The rear half of a tilting camera's housing is wanted for a small drone, 200,000 a year. It closes a front half, 18.4 mm wide and 12 high, whose rim lies in the plane of the tilt axis and which has 1.5 mm holes 5.5 deep at ±6.4 on that axis and 4.5 mm trunnions at its sides. It must keep an 8.5 mm square sensor, whose back lies 1 mm ahead of the axis, from moving backward, let out a 12.5 mm wide ribbon 2.5 mm below the axis, and turn through 85 degrees past a fixed bar whose nearest edge is 6.5 mm from the axis, and under a fixed plate 6.3 mm above the axis.

Because it turns close to a fixed bar and a fixed plate, I make the back half a drum about the tilt axis. At 6 mm radius it matches the front's height and keeps at least 0.5 mm from the bar and 0.3 mm from the plate at every angle, where a square back would swing its corners into them.

It is an ABS moulding with 1 mm walls, parted at the rim. Two dowels of 1.35 mm enter the front's holes by 2.8 mm and line up the halves for gluing, which needs no room for screws. Thicker pillars carry them from the rear wall.

Two slim posts, 2.6 mm either side of the middle and above the ribbon, reach 1 mm past the rim to the sensor's back and hold it forward. The ribbon leaves through a slot of 13 x 1.2 mm. Half-round notches in the sides, 4.6 mm across, fit round the roots of the trunnions.

The part in CadQuery (millimetres):

```python
"""Camera back."""

import math
import cadquery as cq

WALL = 1.0
PIN_DRAFT = 0.6
SLIP = 0.15
SIDES = (1, -1)
CAMERA_W = 18.4
CAMERA_H = 12
TRUNNION_D = 4.5
SENSOR_Y = (-4, -1)
CAMERA_PIN_X = 6.4
DOWEL_D = 1.5
RIBBON_W = 13
RIBBON_Z = -2.5


def camera_back_skin(wall=0):
    x, r = CAMERA_W / 2 - wall, CAMERA_H / 2 - wall
    return (
        cq.Workplane("XZ")
        .polyline([(-x, 0), (-x + 0.2, r - 1.2), (-x + 1.2, r), (x - 1.2, r), (x - 0.2, r - 1.2), (x, 0)])
        .close()
        .revolve(180, (0, 0, 0), (-1, 0, 0))
    )


back = camera_back_skin().cut(camera_back_skin(WALL))

# a drafted boss, with a dowel and its lead-in at the front
boss_r = (DOWEL_D + 1.2) / 2
dowel_r = (DOWEL_D - SLIP) / 2
pin = (
    cq.Workplane("XY")
    .polyline([
        (0, 5.4),
        (boss_r, 5.4),
        (boss_r - 5.4 * math.tan(math.radians(PIN_DRAFT)), 0),
        (dowel_r, 0),
        (dowel_r, -2.5),
        (dowel_r - 0.3 * 0.7, -2.8),
        (0, -2.8),
    ])
    .close()
    .revolve(360, (0, 0, 0), (0, 1, 0))
)

for side in SIDES:
    back = back.union(pin.translate((side * CAMERA_PIN_X, 0, 0)))
    # holds the sensor forward
    sensor_peg = (
        cq.Workplane("XZ", origin=(side * 2.6, 4.8, 2.4))
        .circle(1.6 / 2)
        .extrude(4.8 - SENSOR_Y[1], taper=PIN_DRAFT)
    )
    back = back.union(sensor_peg)
    trunnion_x = CAMERA_W / 2 - WALL - 0.2
    trunnion_hole = (
        cq.Workplane("YZ", origin=(side * trunnion_x, 0, 0))
        .circle((TRUNNION_D + 0.1) / 2)
        .extrude(side * (10 - trunnion_x))
    )
    back = back.cut(trunnion_hole)

ribbon_slot = cq.Workplane("XY").box(RIBBON_W, 5, 1.2).translate((0, 5.5, RIBBON_Z))
back = back.cut(ribbon_slot)

result = back
```
